- Two of these carry three rollers between them and turn with the shaft; 800 a year.
- Datum: shaft axis on the face toward the rollers.
- Shaft: 14.04 mm diameter, with a 5 × 5 × 10 parallel key standing 2 mm proud. Torque 1.7 N·m a plate.
- Rollers: centres 25 mm from the axis, 120° apart, one of them in line with the key. Each ends in a bearing 15 mm outside and 5 wide, loaded with 175 N. They need 0.1 mm of end play, left by the axle.
- The bearings' inner rings and the axle ends must turn freely.
- Room: a fixed plate 12 mm behind the datum face, and a fixed pin whose near side is 41 mm from the axis.
- Splashed if a tube leaks.

The plate has to hold three bearing seats true to one bore, so I mill seats and bore in one clamping from the roller side. 6061 is enough: 175 N on a 15 × 5 mm seat is 2.3 MPa.

The outline is a triangle through the roller centres, grown by 10 mm. That leaves 2.5 mm of metal round each seat and sweeps a 35 mm radius, 6 mm inside the fixed pin.

It is 10 mm thick, which leaves 2 mm to the plate behind. The seats are 5 mm deep. Behind them a 12 mm hole leaves a lip for the outer ring only, so the inner ring and axle turn free.

The 14 mm bore presses on the shaft by 0.04 mm. A broached keyway, 2.3 mm deep, takes the torque: 1.7 N·m at 7 mm is 243 N, or about 24 MPa on the key's straight flank. Seats and bore are chamfered 0.5 mm for entry.

The part in build123d (millimetres):

```python
"""Rotor plate. Its inner face, with the rollers' bearing seats, is z = 0."""

from math import cos, radians, sin
from build123d import *

X, Y, Z = Vector(1, 0, 0), Vector(0, 1, 0), Vector(0, 0, 1)
UNDER = (Align.CENTER, Align.CENTER, Align.MAX)
LEAD_IN = 0.5
ROLLER_CIRCLE_R = 25
ROLLER_ANGLES = (90, 210, 330)
ROLLERS = [(ROLLER_CIRCLE_R * cos(radians(a)), ROLLER_CIRCLE_R * sin(radians(a))) for a in ROLLER_ANGLES]
MAIN_BEARING, ROLLER_BEARING = (12, 28, 8), (6, 15, 5)  # 6001-2RS and 696-2RS: bore, outside, width
SEAT_PLAY = 0.01
MAIN_SEAT, ROLLER_SEAT = [(outside + SEAT_PLAY, width) for bore, outside, width in (MAIN_BEARING, ROLLER_BEARING)]
ROTOR_PLATE_T = 10
ROTOR_PLATE_R = 10
ROTOR_LIP_D = 12
HUB_D = 14
HUB_KEY = (5, 10, 3, 2.3)


def at(point, way=Z, across=None):
    """A place whose z points along way."""
    way = Vector(way)
    return Location(Plane(Vector(point), x_dir=across or (Y if abs(way.X) > 0.9 else X), z_dir=way))


def holes(places, d, depth):
    """Flat-bottomed holes that run from each place against its z."""
    with Locations(*places):
        Cylinder(d / 2, depth, align=UNDER, mode=Mode.SUBTRACT)


def level(points, z):
    return [Location((x, y, z)) for x, y in points]


def round_edges(part, d, z):
    return [e for e in part.edges().filter_by(GeomType.CIRCLE) if abs(e.radius - d / 2) < 0.01 and abs(e.arc_center.Z - z) < 0.01]


def keyway(key, d, length, z=0):
    with Locations((0, 0, z)):
        Box(key[0], d / 2 + key[3], length, align=(Align.CENTER, Align.MIN, Align.MIN), mode=Mode.SUBTRACT)


with BuildPart() as plate:
    with BuildSketch():
        Polygon(*ROLLERS, align=None)
        offset(amount=ROTOR_PLATE_R)
    extrude(amount=ROTOR_PLATE_T)
    holes(level([(0, 0)], ROTOR_PLATE_T), HUB_D, ROTOR_PLATE_T)
    holes([at((u, v, 0), -Z) for u, v in ROLLERS], *ROLLER_SEAT)
    chamfer(round_edges(plate, ROLLER_SEAT[0], 0) + round_edges(plate, HUB_D, 0), LEAD_IN)
    holes(level(ROLLERS, ROTOR_PLATE_T), ROTOR_LIP_D, ROTOR_PLATE_T)
    keyway(HUB_KEY, HUB_D, ROTOR_PLATE_T)

result = plate.part
```
